- End plate of a swivelling wheel hub. It keeps the bearings on the hub's knuckle and carries the sector that locks the swivel.
- Datum: the wheel's axis and the knuckle's end face, which is flush with the bearing's inner ring (80 mm bore, 86 mm outside). The outer ring, from 86.4 mm, turns and must not be touched.
- A fixed 25 mm cross shaft passes through the hub. The wheel swivels 20 degrees each way on an upright kingpin 10 mm ahead of the axis and 10 mm behind the end face. The knuckle must stop the swivel, not this plate.
- Lock sector: 8 mm thick and 44 mm wide at its root. It stands on the plate's outer face, centred 10 mm ahead of the axis and 20 mm below it. A kerb puts 620 N sideways on it, 47 mm from the kingpin.
- Mud and rain. Yearly need: 50.

It is a flat disc with a window, so I laser-cut it from 8 mm 6061 and drill it in a jig. At 85 mm across it overlaps the inner ring by 2.5 mm and stays short of the outer one.

The window is 26 mm high and 41.9 mm long, centred on the kingpin. At the outer face, 18 mm from the kingpin, the shaft at full swivel needs 12.5 / cos 20° + 18 × tan 20° = 19.9 mm each way. The window gives 20.9 mm, so the plate stays about 1 mm clear and the knuckle does the stopping.

Three countersunk M4 screws fix the plate to the knuckle. Two more come from behind into the sector's root, 28 mm apart. The kerb load bends the sector with 620 × 29 mm = 18 N m. Prying over the root's edge, 36 mm from the far screw, puts 500 N on it. The plate stays bare, since 6061 stands mud and rain well enough.

CAD program (CadQuery, mm):

```python
"""Inner retainer."""

import math
import cadquery as cq

TRAIL = 10
SWIVEL = 20
SIDES = (-1, 1)
SHAFT_R = 12.5
TAIL_BEARING = (80, 100, 10)  # 6816
WINDOW_H = 26
INNER_RETAINER_T = 8
KNUCKLE_SCREWS = [(6, 30), (6, -30), (33, 0)]
QUADRANT_Z = -20
QUADRANT_SCREW = 14
CLEAR = {3: 3.4, 4: 4.5, 5: 5.5, 6: 6.6, 8: 9, 10: 10.5}


def sunk(places, d):
    """Clearance hole for an ISO 10642 screw."""
    return places.cskHole(CLEAR[d], round(2.24 * d + 0.05, 1), 90)


SEAT_IN = TAIL_BEARING[0] / 2
SEAT_W = TAIL_BEARING[2]


def knuckle_window(reach):
    """Its ends meet the shaft at full swivel, so far from the kingpin."""
    half = SHAFT_R / math.cos(math.radians(SWIVEL)) + reach * math.tan(math.radians(SWIVEL))
    return (
        cq.Workplane("XY")
        .center(-TRAIL, 0)
        .rect(2 * half, WINDOW_H)
        .extrude(INNER_RETAINER_T)
        .edges("|Z")
        .fillet(4.5)
    )


QUADRANT_PLACES = [(s * QUADRANT_SCREW - TRAIL, QUADRANT_Z) for s in SIDES]

part = (
    cq.Workplane("XY")
    .circle(SEAT_IN + 2.5)
    .extrude(INNER_RETAINER_T)
    .cut(knuckle_window(SEAT_W + INNER_RETAINER_T + 3))
)
part = sunk(part.faces(">Z").workplane(origin=(0, 0, 0)).pushPoints(KNUCKLE_SCREWS), 4)
# Seen from below, y is reversed
part = sunk(part.faces("<Z").workplane(origin=(0, 0, 0)).pushPoints([(x, -y) for x, y in QUADRANT_PLACES]), 4)

result = part
```
